A locking ring turns 60° on a surgical sheath, led by two opposite pins. This part is the second pin, and the one that staff take out to pull the ring off for cleaning.

- Ring: 4.2 mm spot face at 9.1 mm from the axis, M2.5 × 0.35 thread through to the bore at 5.75 mm.
- Guide slot in the journal inside: 2.1 mm wide, journal radius 5.7 mm. It is milled as two straight halves of 30° of turn each, with flat floors that are 4.2 mm from the axis at their middles.
- At the end stops it may take about 100 N sideways on its inner end.
- It comes out with an ordinary small screwdriver and must not catch gloves.
- Steam at 134 °C. One per sheath, 1,500 a year.

It is a small stepped pin with a thread, turned from 303 bar because that cuts cleanly and the load is low: 100 N on a 2 mm dog is 32 MPa in shear.

The dog runs in the 2.1 mm slot with 0.1 mm of play and ends 4.65 mm from the axis. So it reaches 1.05 mm into the journal and stays 0.45 mm off the slot's floor in the middle of each half. At the end stops, 15° further on, the flat floor comes closer: the dog's broken corner, 0.8 mm off its centre line, clears it by 4.65 × cos 15° − 0.8 × sin 15° − 4.2 = 0.08 mm. The ring's 0.05 mm of radial play on the journal can take up most of that, so the 4.45 mm from head to dog end may come out shorter but not longer. The thread has a relief under the head, which lets the head seat squarely on the spot face.

The head is 3.8 mm across, to fit the 4.2 mm spot face, and 1.1 mm high with a domed edge that gloves slide over. A slot 0.5 mm wide and 0.6 mm deep takes the screwdriver.

CAD program (CadQuery, mm):

```python
"""Guide screw. Z points outwards along it; z = 0 is the ring's spot face, 9.1 mm from the sheath's axis."""

import cadquery as cq

EDGE = 0.2  # broken edges
JOURNAL_D = 11.4
RING_BORE = JOURNAL_D + 0.1
SPOT_X = 9.1
HEAD_D, HEAD_H, HEAD_SLOT_W, HEAD_SLOT_H = 3.8, 1.1, 0.5, 0.6
STUD = 2.5
STUD_ROOT = 2.05
STUD_L = SPOT_X - RING_BORE / 2
STUD_RELIEF = 0.9
DOG_D, DOG_END = 2, 4.45
DOG_POINT = [(DOG_D / 2 - EDGE, -DOG_END), (DOG_D / 2, EDGE - DOG_END), (DOG_D / 2, -STUD_L), (STUD / 2, (STUD - DOG_D) / 2 - STUD_L)]
STUD_NECK = [(STUD / 2, -STUD_RELIEF), (STUD_ROOT / 2, -STUD_RELIEF), (STUD_ROOT / 2, 0)]
SCREW_HEAD = [(HEAD_D / 2, 0), (HEAD_D / 2, HEAD_H - 0.3, 0.5), (0.8, HEAD_H, 1.5), (0, HEAD_H)]


def section(*corners):
    """A closed outline through the corners, rounded where a corner has a radius."""
    points = [c[:2] for c in corners]
    outline = cq.Sketch().polygon([*points, points[0]])
    for u, v, radius in (c for c in corners if len(c) == 3):
        outline = outline.vertices(cq.selectors.NearestToPointSelector((u, v, 0))).fillet(radius).reset()
    return outline


screw = (
    cq.Workplane("XZ")
    .placeSketch(section((0, -DOG_END), *DOG_POINT, *STUD_NECK, *SCREW_HEAD))
    .revolve(360, (0, 0, 0), (0, 1, 0))
)
slot = cq.Workplane("XY", origin=(0, 0, HEAD_H)).box(2 * HEAD_D, HEAD_SLOT_W, 2 * HEAD_SLOT_H)

result = screw.cut(slot)
```
